A 5 W chip on a network card must shed its heat into 55 °C air moving at 1.5 m/s along x, through a part that runs at most 40 K above that air. Taking x and y from the chip's centre and z from the board, a 20 mm square thermal pad offers its top at z 2.8, and the room is x -18 to 60, y -26 to 24 and up to z 14.47. Two 3 mm pins at (-11.5, -19) and (11.5, 19) hold the part down through springs 5 mm across and 5 mm long, under 5.5 mm heads whose undersides lie at z 10.3; two 8 mm soft feet, 2.8 mm high, support it at (31.7, -18.8) and (31.7, 17.95), and the year's need is 200,000.

The springs seat at z 5.3, which makes the base 2.5 mm thick. Above it I take the fins to z 13.8, for 11 mm in all. Most of the free room lies on the +x side, so the sink reaches 37.2 mm that way and 16.2 mm the other.

Aluminium 6063 is extruded with twelve fins, 1 mm thick with 3.25 mm gaps, then sawn to 53.4 mm. Five cross-cuts, 3 mm wide, make the air start afresh on each short fin, for under a fifth of the fin area.

About 10,700 mm² remains. At a cautious 20 W/m²K the rise is 5 / (20 x 0.0107) = 23 K.

Milled pockets clear two rows of fins round each pin for its spring and head. The 3.2 mm holes let the sink float on the pins, and the flat underside takes the pad and feet. Tumbling removes the burrs.

CAD program (FreeCAD, mm):

```python
"""Heat sink.

The origin is a corner of the underside: x -16.2, y -24.3 from the chip's centre, and z 2.8 from the board.
CHIP_X, CHIP_Y, SINK_X, SINK_Y and PUSH_PINS count from the board's front edge (x) and the tip of its gold edge (y).
"""

import FreeCAD as App
import Part
from FreeCAD import Vector

HOLE_D = 3.2
CHIP_X = 62
CHIP_Y = 44.5
SINK_X = 45.8
SINK_Y = 20.2
SINK_H, SINK_BASE = 11, 2.5
FIN_T, FIN_PITCH, FIN_ROWS, FIN_R = 1, 4.25, 12, 0.4
FIN_L, CUT_W, FIN_COLUMNS = 6.4, 3, 6
SINK_L, SINK_W = FIN_COLUMNS * (FIN_L + CUT_W) - CUT_W, (FIN_ROWS - 1) * FIN_PITCH + FIN_T
CUTS = [i * (FIN_L + CUT_W) - CUT_W / 2 for i in range(1, FIN_COLUMNS)]
PUSH_PINS = [(CHIP_X + s * 11.5, CHIP_Y + s * 19) for s in (-1, 1)]
SINK_HOLES = [(x - SINK_X, y - SINK_Y) for x, y in PUSH_PINS]
POCKET_W = 8
POCKETS = [(0, FIN_L, (1, 2)),  # from x, to x, the rows of fins that make room for a pin
           (SINK_HOLES[1][0] - POCKET_W / 2, SINK_HOLES[1][0] + POCKET_W / 2, (10, 11))]

# a base with twelve fins, round at tips and roots
fins = [Part.makeBox(SINK_L, FIN_T, SINK_H, Vector(0, i * FIN_PITCH, 0)) for i in range(FIN_ROWS)]
sink = Part.makeBox(SINK_L, SINK_W, SINK_BASE).multiFuse(fins).removeSplitter()
edges = [e for e in sink.Edges
         if e.BoundBox.XLength > SINK_L / 2 and e.CenterOfMass.z > SINK_BASE / 2]
sink = sink.makeFillet(FIN_R, edges)

for x in CUTS:
    sink = sink.cut(Part.makeBox(CUT_W, SINK_W, SINK_H, Vector(x - CUT_W / 2, 0, SINK_BASE)))
for x0, x1, (first, last) in POCKETS:
    width = (last - first + 1) * FIN_PITCH
    y = (first + last) / 2 * FIN_PITCH + FIN_T / 2
    pocket = Part.makeBox(x1 - x0, width, SINK_H, Vector(x0, y - width / 2, SINK_BASE))
    sink = sink.cut(pocket)

for x, y in SINK_HOLES:
    sink = sink.cut(Part.makeCylinder(HOLE_D / 2, SINK_H, Vector(x, y, 0)))

result = sink.removeSplitter()
Part.show(result)
```
